Housing, hand grip and lower cord jaw of a 30 A locking plug. Datum: plug axis, z = 0 at the mating face, rearward positive; +Y toward the loose jaw.

- Wiring module: flange (52 mm diameter) seats at z = 6.5; spigot 48.8 mm; key 9 mm wide, to 25.3 mm from the axis at +Y; rear end at z = 31.5.
- Two No. 7-19 thread-forming screws, radius 20.3 mm, at 51° and 231° from X; their sleeves end at z = 29.7, their tips at z = 40.
- Loose jaw: meets the shell at y = 2.5, from z = 50.2 to 73. Two No. 10-16 screws along Y at x = ±20.2, z = 58.5; tips to y = -17.9.
- Cord 17 to 26 mm; thin cord lies on a removable insert: 15.5 mm back radius about y = 2.5, legs 3.1 mm apart astride z = 58.5, 7 mm wide latch at y = -22.
- Loads: 133 N cord pull, 5 N m gloved twist.
- Dry use, UL 94 V-0.
- 200,000 a year.

One moulding in toughened PA6 V0 does all three jobs, so the cord pull crosses no joint between jaw and housing.

- **Grip:** eight flutes, 1.8 mm deep, run along the pull of the mould. They leave 1.7 mm of wall at the front. Grooves in the bore thin the lands between them, to keep the wall more even.
- **Module:** the bore is 49.4 mm at its mouth and drafted 0.6°. A 9.4 mm keyway takes the twist.
- **Screws:** cored holes of 3.05 and 3.85 mm, about 0.8 of the thread diameter, let the screws form their own threads. The No. 7 screws' bosses are 7.8 mm across at the root, about twice the screw, and tied to the wall.
- **Cord:** a 30 mm hole, chamfered on the loose jaw's side, passes the 26 mm cord. The jaw is hollowed round a 2.5 mm cross rib at z = 58.5, which bites thick cord and carries the insert's legs. A window in the rear wall catches the latch.

The open face of the fixed jaw needs a slide.

The model, in CadQuery:

```python
"""Shell."""

from math import cos, radians, sin, tan
import cadquery as cq

DRAFT, BORE_DRAFT = 0.75, 0.6
WALL = 2.5
PLAY = 0.2
SLOT_PLAY = 0.15
REACH = 80  # length of a through cut
CORNER_R = 0.5
RIM_Z = 6.5
SCREW_R = 20.3
SCREW_ANGLE = 51
KEY_W = 9
GROOVE_W = 7.5
GROOVE_R = 25.5
GROOVE_CORNER = 1
COVER_END = 29.5
SHELL_R, RIM_EDGE, BAND_R, BAND_Z, BAND_EDGE = 28.2, 0.4, 29.5, (42.3, 50), 0.4
FLUTES, FLUTE_FLOOR, FLUTE_R, RIBS, RIB_PITCH, RIB_H = 8, 26.4, 35, 28, 0.5, 0.06
PAD_D, PAD_R, PAD_DEPTH, PAD_ANGLES = 2.6, 26.45, 0.1, (0, 135, 180, 315)  # ejector pads on the rim
BORE_R, REAR_T, CORD_D, CORD_Y, CORD_CHAMFER = 24.7, 2.2, 30, 1.7, 1
GROOVE_ANGLES, PAD_GROOVE_R, SHELL_BOSS, BOSS_TIE = (45, 225, 270), 25.1, 7.8, (0, 2.8)
CLAMP_PILOT, ASSEMBLY_PILOT, PILOT_DEPTH, PILOT_LEAD = 3.85, 3.05, 17, 0.6
SPLIT_Y = 2.5
FIXED_R = 28.8
TAPER_Z = 67
JAW_EDGE = 2
CLAMP_SCREW_X = 20.2
CLAMP_SCREW_Z = 58.5
END_Z = 73
END_TAPER = 5.5
LUG_D = 9
JAW_FRONT = 1
SADDLE_R = 15.5
SADDLE_FLARE = 1
LATCH_W = 7
LATCH_L = 8.9
LATCH_LAND = 0.3
LATCH_NOSE = 1.5
BOSS_Z = COVER_END + PLAY


def slope(length, angle=DRAFT):
    return length * tan(radians(angle))


def level(y):
    """A plane square to the clamp screws: its x is X, its y is Z, and it faces down."""
    return cq.Workplane("XZ", origin=(0, y, 0))


def turned(points):
    """A round body about Z from its half section"""
    return cq.Workplane("XZ").polyline(points).close().revolve(360, (0, 0, 0), (0, 1, 0))


def around(body, angle):
    return body.rotate((0, 0, 0), (0, 0, 1), angle)


def open_side():
    """The space beyond the split plane, where the fixed jaw ends"""
    return cq.Workplane("XY", origin=(0, SPLIT_Y, 0)).box(2 * REACH, REACH, 2 * REACH, centered=(True, False, True))


def clamp_screw_places():
    return [(side * CLAMP_SCREW_X, CLAMP_SCREW_Z) for side in (-1, 1)]


def jaw_profile(radius, start, wall):
    r, end, knee = radius - wall, END_Z - wall, TAPER_Z - wall / 3
    return [(r, start), (r - slope(knee - start), knee), (r - END_TAPER * (end - knee) / (END_Z - TAPER_Z), end)]


def jaw_form(radius, wall=0):
    """The round body of a clamp jaw with its tapered end, or the room inside it."""
    form = turned([(0, BAND_Z[1]), *jaw_profile(radius, BAND_Z[1], wall), (0, END_Z - wall)])
    return form.edges("%CIRCLE and (not <Z)").fillet(JAW_EDGE - wall / 2)


def flute():
    """The section of one finely ribbed flute."""
    step = RIB_PITCH / 2 / FLUTE_R
    ribs = [(k * step, FLUTE_R - RIB_H * (k % 2)) for k in range(-RIBS, RIBS + 1)]
    run_out = (RIBS + 6) * step
    points = [(FLUTE_FLOOR + FLUTE_R - r * cos(a), r * sin(a)) for a, r in [(-run_out, FLUTE_R), *ribs, (run_out, FLUTE_R)]]
    outline = [*points[::-1], (BAND_R, points[0][1]), (BAND_R, points[-1][1])]
    return cq.Face.makeFromWires(cq.Wire.makePolygon([cq.Vector(x, y, RIM_Z) for x, y in outline], close=True))


def saddle(start):
    """The cord's way through a jaw, flared at the rear so that no edge cuts the jacket"""
    return turned([(0, start), (SADDLE_R, start), (SADDLE_R, END_Z - SADDLE_FLARE),
                   (SADDLE_R + 2 * SADDLE_FLARE, END_Z + SADDLE_FLARE), (0, END_Z + SADDLE_FLARE)])


def fixed_jaw_hollow():
    """The cord's saddle and the two pockets of the fixed jaw, which leave a cross rib and the screw lugs"""
    side = jaw_profile(FIXED_R, BAND_Z[1] + JAW_FRONT, WALL + PLAY)
    depth = SPLIT_Y + FIXED_R - WALL
    rib = level(SPLIT_Y).center(0, CLAMP_SCREW_Z).rect(REACH, WALL).extrude(depth, taper=-BORE_DRAFT)
    lugs = level(SPLIT_Y).pushPoints(clamp_screw_places()).circle(LUG_D / 2).extrude(depth, taper=-BORE_DRAFT)
    return (
        level(SPLIT_Y)
        .polyline([*side, *[(-x, z) for x, z in side[::-1]]])
        .close()
        .extrude(depth, taper=BORE_DRAFT)
        .cut(rib)
        .cut(lugs)
        .intersect(jaw_form(FIXED_R, WALL))
        .union(saddle(CLAMP_SCREW_Z - WALL).translate((0, SPLIT_Y, 0)))
    )


def cord_hole():
    return (
        cq.Workplane("XY", origin=(0, CORD_Y, BAND_Z[1] - REAR_T))
        .circle(CORD_D / 2)
        .extrude(REAR_T + JAW_FRONT + WALL / 2, taper=DRAFT)
    )


def cord_chamfer():
    """The lead-in of the cord hole, where it stands above the fixed jaw"""
    cone = cq.Solid.makeCone(CORD_D / 2 - CORD_CHAMFER, CORD_D / 2 + CORD_CHAMFER, 2 * CORD_CHAMFER,
                             cq.Vector(0, CORD_Y, BAND_Z[1] - 2 * CORD_CHAMFER))
    return cq.Workplane(obj=cone).intersect(open_side())


def latch_window():
    """The window in the rear wall that the insert's latch snaps into"""
    width, height = LATCH_W + 2 * CORNER_R + PLAY, LATCH_LAND + LATCH_NOSE + 2 * PLAY
    return (
        cq.Workplane("XY", origin=(0, SPLIT_Y - SADDLE_R - LATCH_L + SLOT_PLAY - height / 2, BAND_Z[1] - REAR_T))
        .placeSketch(cq.Sketch().rect(width, height).vertices().fillet(CORNER_R))
        .extrude(REAR_T + 2 * JAW_FRONT, taper=DRAFT)
    )


def pilot(diameter, depth):
    """The cored hole of a thread-forming screw, with its lead-in"""
    mouth = diameter / 2 + PILOT_LEAD
    return turned([(0, 0), (mouth, 0), (diameter / 2, PILOT_LEAD), (diameter / 2 - slope(depth, BORE_DRAFT), depth), (0, depth)])


def lug_pilots():
    hole = pilot(CLAMP_PILOT, FIXED_R).rotate((0, 0, 0), (1, 0, 0), 90)
    return [hole.translate((x, SPLIT_Y, z)) for x, z in clamp_screw_places()]


def groove(width, radius):
    """A groove along the bore, up to the rear wall"""
    sections = []
    for z in (RIM_Z, BAND_Z[1] - REAR_T):
        inset = slope(z - RIM_Z, BORE_DRAFT)
        section = cq.Sketch().rect(2 * (WALL - inset), width - 2 * inset).vertices().fillet(GROOVE_CORNER - inset)
        sections.append(section.moved(cq.Location(cq.Vector(radius - WALL, 0, z))))
    return cq.Workplane("XY").placeSketch(*sections).loft(ruled=True)


front, back = BAND_Z
floor = back - REAR_T

# fixed jaw
shell = jaw_form(FIXED_R).cut(open_side()).cut(fixed_jaw_hollow())

# tube, band and rear wall
wall = turned([(BORE_R, RIM_Z), (SHELL_R, RIM_Z), (SHELL_R + slope(front - RIM_Z), front), (BAND_R, front),
               (BAND_R - slope(back - front), back), (0, back), (0, floor),
               (BORE_R - slope(floor - RIM_Z, BORE_DRAFT), floor)])
wall = wall.faces("<Z").edges(cq.selectors.RadiusNthSelector(-1)).chamfer(RIM_EDGE)
wall = wall.faces(">Z").edges("%CIRCLE").fillet(BAND_EDGE)
shell = shell.union(wall).cut(cord_hole()).cut(cord_chamfer()).cut(latch_window())

# flutes
run = cq.Vector(slope(front - RIM_Z), 0, front - RIM_Z)
cutter = cq.Workplane(obj=cq.Solid.extrudeLinear(flute(), run))
for i in range(FLUTES):
    shell = shell.cut(around(cutter, (i + 0.5) * 360 / FLUTES))
pad = cq.Workplane("XY", origin=(PAD_R, 0, RIM_Z)).circle(PAD_D / 2).extrude(PAD_DEPTH, both=True)
for angle in PAD_ANGLES:
    shell = shell.cut(around(pad, angle))

# grooves that keep the wall even under the lands, shallow under the pads; the wide one is the keyway
for angles, radius in ((GROOVE_ANGLES, GROOVE_R), (PAD_ANGLES, PAD_GROOVE_R)):
    for angle in angles:
        shell = shell.cut(around(groove(GROOVE_W, radius), angle))
shell = shell.cut(around(groove(KEY_W + 2 * PLAY, GROOVE_R), 90))

# bosses of the assembly screws, each tied to the wall
tie = (
    cq.Workplane("XY", origin=(SCREW_R, BOSS_TIE[0], floor))
    .rect(FLUTE_FLOOR - SCREW_R, BOSS_TIE[1] - BOSS_TIE[0], centered=False)
    .extrude(BOSS_Z - floor, taper=BORE_DRAFT)
)
boss = (
    cq.Workplane("XY", origin=(SCREW_R, 0, floor))
    .circle(SHELL_BOSS / 2)
    .extrude(BOSS_Z - floor, taper=BORE_DRAFT)
    .union(tie)
)
screw_hole = pilot(ASSEMBLY_PILOT, PILOT_DEPTH).translate((SCREW_R, 0, BOSS_Z))
for angle in (SCREW_ANGLE, SCREW_ANGLE + 180):
    shell = shell.union(around(boss, angle)).cut(around(screw_hole, angle))
for hole in lug_pilots():
    shell = shell.cut(hole)

result = shell
```
